This pulley turns a 150 mm plywood paper table and also holds it up. Heights are from the top of the flange on the table's axle.

- The axle is 3 mm thick, knurled above its flange, and ends at 23.2 mm. The flange is 6 mm across, and the pulley stands on it.
- The table's underside is at 19.7 mm, and its 2.9 mm hole is pressed on to the axle's end. The table must not rock on the pulley.
- A round rubber belt, 1.5 mm thick, runs with its centre at 3.2 mm. The driving pulley measures 5.5 mm at the belt's centre. The ratio is to be between 6.1 and 6.4.
- An 8 mm bush flange lies just under the axle's flange, and the deck is 1.8 mm below the datum.
- A hand presses up to 5 N on the table, 74 mm from the axis.
- Indoor use; 20,000 a year.

A belt groove with a 33 mm root puts the belt's centre on 34.5 mm, a ratio of 6.27. The rim is 36 mm across and 4 mm high, centred on the belt's height.

The table lies 14.5 mm above that rim. A slim hub would leave it rocking on the axle alone, so the pulley continues upward as a drum and gives the table a flat seat about 33 mm across, to be glued.

Solid, the drum would sink and take long to cool. It is hollow from below, with walls about 1.8 mm thick and a 2 mm top. A boss runs down the middle to the axle's flange, 1.2 mm below the rim, which keeps the rim off the deck.

The bore is 2.97 mm over its lowest 12 mm, where the knurls bite into the ABS. Above that it widens with draft; the table's own hole steadies the axle's end. Two slides form the groove, and one core the inside.

CAD program (FreeCAD, mm):

```python
"""Table pulley. Z runs up from the rim's underside, 1.2 mm above the top of the axle's flange.

The heights among the constants, such as TABLE_Z and DECK_TOP, are from the ground under the machine; DRUM_Z is the rim's underside.
"""

import FreeCAD as App
import Part
from FreeCAD import Vector
from math import radians, tan

DECK_T = 4
BLOCK_L = 40
JOURNAL_D = 3  # the axle, and the blank of its knurl
FLANGE_T = 0.8
KNURL_FIT = 0.03  # by so much an ABS bore is smaller than the knurl's blank; the crests cut their own grooves
LEAD_IN = 0.3
WHEEL_D = 36
WHEEL_RIM_H = 4
WHEEL_ROOT_D = 33
WHEEL_GROOVE_W, GROOVE_R = 2.4, 0.8
WHEEL_POCKET_D = 30
DRAFT, ROOT_FILLET, STEP_FILLET = 1, 0.6, 0.3
DRUM_D, DRUM_TOP_T, DRUM_BOSS_D, DRUM_GRIP_L = 33.4, 2, 7, 12
PULLEY_RIM_H = 4
BUSH_FLANGE_T = 1
TABLE_Z = 65.5
CASE_T = 18.8
OUTPUT_L = 36.8
PAD_T = 2
DECK_Z = BLOCK_L
DECK_TOP = DECK_Z + DECK_T
MOTOR_Z = DECK_Z - PAD_T - CASE_T / 2
OUTPUT_TOP = MOTOR_Z + OUTPUT_L / 2
BELT_Z = OUTPUT_TOP + PULLEY_RIM_H / 2
DRUM_Z = BELT_Z - WHEEL_RIM_H / 2
THRUST_Z = DECK_TOP + BUSH_FLANGE_T


def turned(*outline):
    """The solid that an outline of (radius, z) points sweeps about Z."""
    points = [Vector(x, 0, z) for x, z in outline]
    face = Part.Face(Part.makePolygon(points + points[:1]))
    return face.revolve(Vector(0, 0, 0), Vector(0, 0, 1), 360)


def bore(d, z0, z1):
    """A bore with a lead-in at both mouths."""
    r = d / 2
    return turned((0, z0), (r + LEAD_IN, z0), (r, z0 + LEAD_IN), (r, z1 - LEAD_IN), (r + LEAD_IN, z1), (0, z1))


def sheave(d, root_d, rim_h, groove_w, hub_d, height):
    """A pulley blank: a rim with a round-bottomed belt groove, and a raised hub or face."""
    r, mid, centre = d / 2, rim_h / 2, root_d / 2 + GROOVE_R
    top_r = hub_d / 2 - (height - rim_h) * tan(radians(DRAFT))
    outline = [(centre, mid + GROOVE_R), (r, mid + groove_w / 2), (r, rim_h), (hub_d / 2, rim_h), (top_r, height), (0, height),
               (0, 0), (r, 0), (r, mid - groove_w / 2), (centre, mid - GROOVE_R)]
    points = [Vector(x, 0, z) for x, z in outline]
    groove = Part.Arc(points[-1], Vector(root_d / 2, 0, mid), points[0]).toShape()
    section = Part.Face(Part.Wire(Part.makePolygon(points).Edges + [groove]))
    blank = section.revolve(Vector(0, 0, 0), Vector(0, 0, 1), 360)
    corners = ((hub_d / 2, rim_h), (r, rim_h), (r, 0))
    edges = [e for e in blank.Edges if isinstance(e.Curve, Part.Circle)
             and any(abs(e.Curve.Radius - x) < 1e-4 and abs(e.Curve.Center.z - z) < 1e-4 for x, z in corners)]
    return blank.makeFillet(STEP_FILLET, edges)


top, foot = TABLE_Z - DRUM_Z, THRUST_Z + FLANGE_T - DRUM_Z
ceiling = top - DRUM_TOP_T
slope = tan(radians(DRAFT))

pulley = sheave(WHEEL_D, WHEEL_ROOT_D, WHEEL_RIM_H, WHEEL_GROOVE_W, DRUM_D, top)
pocket_r = WHEEL_POCKET_D / 2
pulley = pulley.cut(Part.makeCone(pocket_r, pocket_r - ceiling * slope, ceiling))

# The boss reaches down to the axle's flange.
boss_r, boss_h = DRUM_BOSS_D / 2, ceiling - foot
boss = Part.makeCone(boss_r - boss_h * slope, boss_r, boss_h, Vector(0, 0, foot))
pulley = pulley.fuse(boss).removeSplitter()
roots = [e for e in pulley.Edges if abs(e.CenterOfMass.z - ceiling) < 1e-4]
pulley = pulley.makeFillet(ROOT_FILLET, roots)
pulley = pulley.cut(bore(JOURNAL_D - KNURL_FIT, foot, top))

# Above its grip the bore has draft; the axle's end is held by the table.
relief_r, relief_h = (JOURNAL_D + KNURL_FIT) / 2, top - foot - DRUM_GRIP_L
pulley = pulley.cut(Part.makeCone(relief_r, relief_r + relief_h * slope, relief_h, Vector(0, 0, foot + DRUM_GRIP_L)))

result = pulley
Part.show(result)
```
